A radio aerial must stand upright on the arm of a drone. This is the upper half of its holder.

- Arm: a round carbon tube of 50 mm, level, that must not be drilled. Datum: the tube's axis, under the aerial.
- Aerial: 27 mm across, 48 mm tall, 20 g. An M6 stud 8 mm long points down from its base, and a 2 mm coaxial lead leaves through the stud's end.
- Lower half: meets this one under four 2.9 mm tapping screws, 8 mm to each side along the tube and 33 mm to each side across it. Its joint face lies 0.5 mm below the axis.
- Rain, sun and steady vibration.
- 60 a year.

The tube can't be drilled, so the holder grips it by friction. A half ring 30 mm long and 4 mm thick ends 0.5 mm above the axis. That leaves a 1 mm gap to the lower half, so the screws pull on the tube and not on the joint.

On top stands a round tower of 29 mm, slightly wider than the aerial, with its top 52 mm above the axis. A hole 8 mm wide and 12 mm deep takes a brass M6 insert 8 mm long, set in hot. The usual M6 insert needs that width: a 7 mm hole would be 1 mm too narrow for it. A cross window, 5 mm wide and 9 mm high, meets the bottom of that hole, and the lead leaves through it without being pinched under the aerial.

The ears are 4 mm thick with 3.4 mm holes for the screws.

Tower, window and ring in one piece suit nylon powder printing, which needs no supports. PA12 is also no metal that would disturb the aerial.

CAD program (FreeCAD, mm):

```python
"""Aerial mount."""

import FreeCAD as App
import Part
from FreeCAD import Vector

TUBE_D = 50
SPLIT = 0.5  # half the gap of a split clamp
CLEAR = {3: 3.4, 4: 4.5, 5: 5.5, 6: 6.6, 8: 8.5}
STUB_W = 30
STUB_TOP = 52
STUB_EAR = (8, 33)
HINGE_D = 58


def corners(x, y):
    return [(i * x, j * y) for i in (-1, 1) for j in (-1, 1)]


def cylinder_x(d):
    cylinder = Part.makeCylinder(d / 2, STUB_W, Vector(0, 0, -STUB_W / 2))
    return cylinder.rotated(Vector(0, 0, 0), Vector(0, 1, 0), 90)


ear_l = 2 * STUB_EAR[1] + 9
ears = Part.makeBox(STUB_W, ear_l, 4, Vector(-STUB_W / 2, -ear_l / 2, SPLIT))

stub = Part.makeCylinder(STUB_W / 2 - 0.5, STUB_TOP)
# for a heat-set M6 insert
stub = stub.cut(Part.makeCylinder(8 / 2, 12, Vector(0, 0, STUB_TOP - 12)))
# window for the coaxial lead
window_w = STUB_W + 2
stub = stub.cut(Part.makeBox(5, window_w, 9, Vector(-5 / 2, -window_w / 2, 36 - 9 / 2)))

half = cylinder_x(HINGE_D).multiFuse([ears, stub])
half = half.common(Part.makeBox(100, 100, 100, Vector(-50, -50, SPLIT)))
half = half.cut(cylinder_x(TUBE_D)).removeSplitter()
for x, y in corners(*STUB_EAR):
    half = half.cut(Part.makeCylinder(CLEAR[3] / 2, 10, Vector(x, y, SPLIT)))

result = half
Part.show(result)
```
